On the back of a teaching robot's screen lies a driver board that fingers must not touch but pupils should still make out; 500 covers a year are needed. With the middle of the screw pattern as datum, the cover rests on four M3 sleeves at X ±39, Y ±26.5 that end 7 mm above the board, over a 95 × 60 mm window in the metal behind. Four sockets stand 9 mm above the board, the first three for plugs whose bodies are wider than the sockets: HDMI, 5.3 × 14.8 mm at X −42, Y 12.5; two micro-USB, 2.6 × 7.7 mm at X −42, Y −4 and −14.5; and a backlight socket, 4 × 7.5 mm at X −44.3, Y −24.

Smoked acrylic shields the board and still lets it be seen. It is laser-cut from 2 mm sheet, and the thickness isn't free: the sockets rise 2 mm past the sleeves, so their mouths end flush with the cover's face. In a thicker sheet the plugs' bodies would land on the cover before their shells were home.

The outline is 96 × 65 mm, just enough to hide the window. Each socket has its own opening, so little of the board is bared: 6.5 × 16 mm for HDMI, 4.3 × 8.2 for each micro-USB and 4.6 × 8.1 for the backlight. Corners in the openings are rounded to 0.5 mm, because acrylic cracks from sharp ones. The weak places are the webs round the backlight opening: 1.3 mm to a screw hole, 1.35 to the lower micro-USB opening and 1.4 to the edge.

The model, in CadQuery:

```python
"""Display cover. Smoked plate over the display's driver board, with openings for its four sockets."""

import cadquery as cq

M3_CLEAR = 3.4
HDMI_SHELL = (14, 4.5)
COVER_W = 96
COVER_H = 65
COVER_Y = 22
COVER_T = 2
COVER_HOLES = (78, 53)
VIDEO_X, VIDEO_Y, MICRO_Y, MICRO_SHELL = -42, 34.5, (18, 7.5), (6.9, 1.8)  # micro-USB B
BACKLIGHT_X, BACKLIGHT_Y, BACKLIGHT_SIZE = -44.3, -2, (4, 7.5)


cover = (
    cq.Workplane("XY")
    .box(COVER_W, COVER_H, COVER_T, centered=(True, True, False))
    .edges("|Z")
    .fillet(1.5)
    .faces(">Z")
    .workplane()
    .rect(*COVER_HOLES, forConstruction=True)
    .vertices()
    .hole(M3_CLEAR)
)

sockets = (
    cq.Workplane("XY")
    .pushPoints([(VIDEO_X, VIDEO_Y - COVER_Y)])
    .rect(HDMI_SHELL[1] + 2, HDMI_SHELL[0] + 2)
    .pushPoints([(VIDEO_X, y - COVER_Y) for y in MICRO_Y])
    .rect(MICRO_SHELL[1] + 2.5, MICRO_SHELL[0] + 1.3)
    .pushPoints([(BACKLIGHT_X, BACKLIGHT_Y - COVER_Y)])
    .rect(BACKLIGHT_SIZE[0] + 0.6, BACKLIGHT_SIZE[1] + 0.6)
    .extrude(COVER_T)
    .edges("|Z")
    .fillet(0.5)
)

result = cover.cut(sockets)
```
